A powered door hangs on a shaft, and this part joins the two. It also ends the door's swing.

Datum: the hinge axis on top of the door's folded top flange; the shut door runs toward -x, y points into the robot, z up; mm. The flange is 2 mm aluminium, from y -10 to about 12, and ends at x 12. Two M4 clinch nuts sit under it, at (-16, 0) and (-46, 0). A fixed plate lies at z 9. The shaft comes down through it: 8 across, with two flats 6 apart facing ±y. A fixed steel pin of 12 diameter hangs from that plate at (-27.9, 17.1), down to z 1. The door must meet it after opening 105 degrees.

The drive gives at most 2.6 N m. Someone may push the open door's edge, 286 from the hinge, with 60 N. No play should be felt between shaft and door. Make 3,000 a year.

The stop decides the strength. The pin bears on a tail 30 mm from the axis, so 60 × 286 / 30 = 572 N. Where the tail leaves the hub it is about 13 mm deep and 8 mm thick, and sees some 50 MPa. The hub is weaker: across the holes for shaft and set screw it carries the whole 17.2 N m, at some 67 MPa. Mild steel is ample. The 8 mm also fills the 9 mm under the fixed plate, with 1 mm to spare.

The whole outline is laser-cut: a 19 mm hub that stays within the flange, an arm 15 mm wide along the door, and the tail at 20 degrees, which meets the pin at 105 degrees of swing. Two sunk M4 screws, 30 mm apart, pass the same moment to the flange at about 572 N each.

The shaft's hole is 8.2 mm with flats 6.2 mm apart. That play would be felt at the door's edge, so an M4 set screw through the hub's inner side presses on one flat and pushes the other against the steel. Zinc plating keeps rust off.

CAD program (FreeCAD, mm):

```python
"""Door crank. It takes the drive's torque from the shaft's flats into the door's top flange; its tail meets the stop when the door is open.
It is drawn in its place on the robot: the brief's datum lies at (128, -160, 894), and the axes point the same way."""

import FreeCAD as App
import Part
from FreeCAD import Vector

DOOR_X = 158
PINCH_W = 6
DOOR_HEEL = DOOR_X - PINCH_W - 1  # the door's edge on the hinge side
SINK_M4 = 2.24 * 4  # countersink for ISO 10642
HINGE_X = DOOR_HEEL - 23
HINGE_Y = -160
HINGE_D = 8
HINGE_FLATS = 6
CRANK_T, CRANK_HUB, CRANK_SCREWS = 8, 19, [(HINGE_X - 16, HINGE_Y), (HINGE_X - 46, HINGE_Y)]
TAIL_ANGLE = 20
TAIL_L = 30
TAIL_EDGE = 7
LEAF_Z1 = 894

TAIL_AT = App.Placement(Vector(HINGE_X, HINGE_Y, 0), App.Rotation(Vector(0, 0, 1), TAIL_ANGLE))


def shape(points, radius=0):
    """A polygon as a plate of the crank's thickness, with round corners."""
    corners = [Vector(x, y, LEAF_Z1) for x, y in points]
    plate = Part.Face(Part.makePolygon(corners + corners[:1])).extrude(Vector(0, 0, CRANK_T))
    if radius:
        plate = plate.makeFillet(radius, [e for e in plate.Edges if e.BoundBox.ZLength > CRANK_T / 2])
    return plate


def oblong(width, height, radius, at):
    x, y = at[0] - width / 2, at[1] - height / 2
    return shape([(x, y), (x + width, y), (x + width, y + height), (x, y + height)], radius)


def disc(diameter, at):
    return Part.makeCylinder(diameter / 2, CRANK_T, Vector(at[0], at[1], LEAF_Z1))


def key_hole():
    """Its play lies behind the shaft, where the crank's set screw takes it up."""
    return disc(HINGE_D + 0.2, (HINGE_X, HINGE_Y)).common(oblong(20, HINGE_FLATS + 0.2, 0, (HINGE_X, HINGE_Y + 0.1)))


drilled = True

crank = oblong(54, 15, 5, (HINGE_X - 26, HINGE_Y)).fuse(disc(CRANK_HUB, (HINGE_X, HINGE_Y)))
tail = shape([(-2, -8.5), (TAIL_L + 5, -1), (TAIL_L + 5, TAIL_EDGE), (-2, TAIL_EDGE)], 2)
crank = crank.fuse(tail.transformed(TAIL_AT.toMatrix())).removeSplitter()
crank = crank.cut(key_hole())
if drilled:
    sink = SINK_M4 / 2 - 2.25
    for x, y in CRANK_SCREWS:
        crank = crank.cut(Part.makeCylinder(2.25, CRANK_T, Vector(x, y, LEAF_Z1)))
        crank = crank.cut(Part.makeCone(2.25, SINK_M4 / 2, sink, Vector(x, y, LEAF_Z1 + CRANK_T - sink)))
    crank = crank.cut(Part.makeCylinder(2, CRANK_HUB, Vector(HINGE_X, HINGE_Y, LEAF_Z1 + CRANK_T / 2), Vector(0, 1, 0)))

result = crank
Part.show(result)
```
